- Corner bumper on the side of a pool robot; it is the widest point and rubs along walls and steps.
- Datum: the mounting plate's outer face; y along travel from mid-length, z up from the floor.
- Three bosses, 8 mm across and 12 mm high, at (-70, 75), (-117, 62) and (-170, 44), take 3.5 x 13 mm screws.
- An M5 bolt at (-55, 91.3), with a 10 mm washer, must stay within reach from outside.
- The plate behind has 5 mm holes at (-76, 103) and (-172, 34), through which the space fills and drains.
- It covers the plate's end, a tapered slot with radii of 29 mm at (-72, 82) and 21.5 mm at (-172, 48).
- Room outward: 60 mm.
- Knocks of about 1 J: 25 kg with its water, at 0.28 m/s.
- Sun, chlorinated water. 10,000 a year.

A bumper that scrapes along pool walls should be smooth, tough and free of edges. It is a hollow shell in ASA, which stands the sun, with 3 mm walls.

The outline follows the end of the plate. The face stands 31.5 mm out at the root and falls to about 24.5 mm at the tip, so the arm slides off a step instead of catching it. A 16.5 mm radius rounds the whole rim and spreads a knock into the walls.

Three screw wells reach down to the bosses. Each has a 2.5 mm floor, and the screw heads sit deep inside where a wall cannot touch them.

A separate tube, 12.2 mm inside at the plate, surrounds the M5 bolt. It clears the 10 mm washer, so the bolt can be turned with the arm in place.

All four mouths are rounded. Where the tube breaks through the rounded rim, a plain cut would thin its outer lip to an edge of about 33°, which can chip, or scratch a hand or a pool liner. A 0.5 mm radius blunts it and lowers the lip by about 1.4 mm; a 1 mm radius would lower it by about 3.5 mm. The mouths of the wells are nearly square, so 0.3 mm is enough there. It also fits beside the middle well, where the flat of the face ends 0.4 mm from the mouth.

The back is open and lies on the plate, so water comes and goes through the plate's holes and hardly any air is trapped. The wells, the tube and the 2° sides all draw along one line, so a plain two-part mould makes it.

The model, in CadQuery:

```python
"""Left-hand arm. The right front and the left rear arm.

Drawn as the right front one: x points outward, and the plate's outer face is at x = 207.
The sizes below are given at +y; the last step mirrors the arm to -y.
"""

import math
import cadquery as cq

WALL = 3
DRAFT = 1
LEAST_DRAFT = 0.6
OUT = (1, 0, 0)
CLEAR = {2.2: 2.5, 2.9: 3.3, 3.5: 4, 4: 4.5, 4.2: 4.7, 5: 5.5, 6: 6.6}
WELL_D = 7.4
ARM_X = 207
ARM_ROOT, ARM_TIP = (72, 82, 29), (172, 48, 21.5)  # y, z, radius
ARM_HIGH, ARM_SLOPE, ARM_EDGE_R = 31.5, 3.8, 16.5
ARM_SCREWS, ARM_SEAT_X, ARM_HOLE_D = [(70, 75), (117, 62), (170, 44)], 219, 13
GUIDE = (55, 91.3)
WELL_MOUTH_R, TUBE_MOUTH_R = 0.3, 0.5


def tan(degrees):
    return math.tan(math.radians(degrees))


def peg(origin, way, d, length, draft=0):
    """A round boss or hole, d across at its origin, that narrows along way by its draft."""
    origin, way = cq.Vector(*origin), cq.Vector(*way)
    if draft:
        return cq.Workplane(obj=cq.Solid.makeCone(d / 2, d / 2 - length * tan(draft), length, origin, way))
    return cq.Workplane(obj=cq.Solid.makeCylinder(d / 2, length, origin, way))


def arm_outline(x, grow):
    """A tapered slot from the arm's root to its tip."""
    (y0, z0, r0), (y1, z1, r1) = ARM_ROOT, ARM_TIP
    way = math.atan2(z1 - z0, y1 - y0)
    side = math.acos((r0 - r1) / math.hypot(y1 - y0, z1 - z0))

    def root(angle):
        return y0 + (r0 + grow) * math.cos(way + angle), z0 + (r0 + grow) * math.sin(way + angle)

    def tip(angle):
        return y1 + (r1 + grow) * math.cos(way + angle), z1 + (r1 + grow) * math.sin(way + angle)

    return (
        cq.Workplane("YZ", origin=(x, 0, 0))
        .moveTo(*root(-side))
        .threePointArc(root(math.pi), root(side))
        .lineTo(*tip(side))
        .threePointArc(tip(0), tip(-side))
        .close()
    )


def arm_form(grow, back=0):
    """The rounded bumper, moved outward by grow and carried on inward by back."""
    way = cq.Vector(0, ARM_TIP[0] - ARM_ROOT[0], ARM_TIP[1] - ARM_ROOT[1]).normalized()
    crown = cq.Plane(origin=(ARM_X + ARM_HIGH + grow, *ARM_ROOT[:2]), normal=cq.Vector(*OUT) + way * tan(ARM_SLOPE))
    foot = arm_outline(ARM_X - back, grow + back * tan(2)).val()
    top = arm_outline(ARM_X + 40, grow - 40 * tan(2)).val()
    return (
        cq.Workplane(obj=cq.Solid.makeLoft([foot, top], True))
        .cut(cq.Workplane(crown).rect(400, 400).extrude(60))
        .faces(">X")
        .edges()
        .fillet(ARM_EDGE_R + grow)
    )


def make_arm_rear():
    """The right rear and the left front arm."""
    arm = arm_form(0).cut(arm_form(-WALL, 1))
    # Three screw wells, and a tube through which the M5 bolt is reached
    wells = [peg((ARM_SEAT_X, *p), OUT, WELL_D + 4.2, 25, -DRAFT) for p in ARM_SCREWS]
    wells.append(peg((ARM_X, *GUIDE), OUT, ARM_HOLE_D + 3.6, 35, -DRAFT))
    limit = arm_form(-WALL / 2, 1)
    for well in wells:
        arm = arm.union(well.intersect(limit))
    for p in ARM_SCREWS:
        arm = arm.cut(peg((ARM_SEAT_X + 2.5, *p), OUT, WELL_D, 25, -LEAST_DRAFT))
        arm = arm.cut(peg((ARM_SEAT_X, *p), OUT, CLEAR[3.5], 3))
    arm = arm.cut(peg((ARM_X, *GUIDE), OUT, ARM_HOLE_D - 0.8, 35, -DRAFT))
    # Round the mouths of the wells and the tube
    for places, d, radius in ((ARM_SCREWS, WELL_D, WELL_MOUTH_R), ([GUIDE], ARM_HOLE_D, TUBE_MOUTH_R)):

        def at_mouth(edge):
            if edge.geomType() == "LINE":
                return False
            p = edge.positionAt(0.5)
            return p.x > ARM_SEAT_X + 3 and any(math.dist((p.y, p.z), place) < d / 2 + 0.6 for place in places)

        arm = arm.edges().filter(at_mouth).fillet(radius)
    return arm


result = make_arm_rear().mirror("XZ")
```
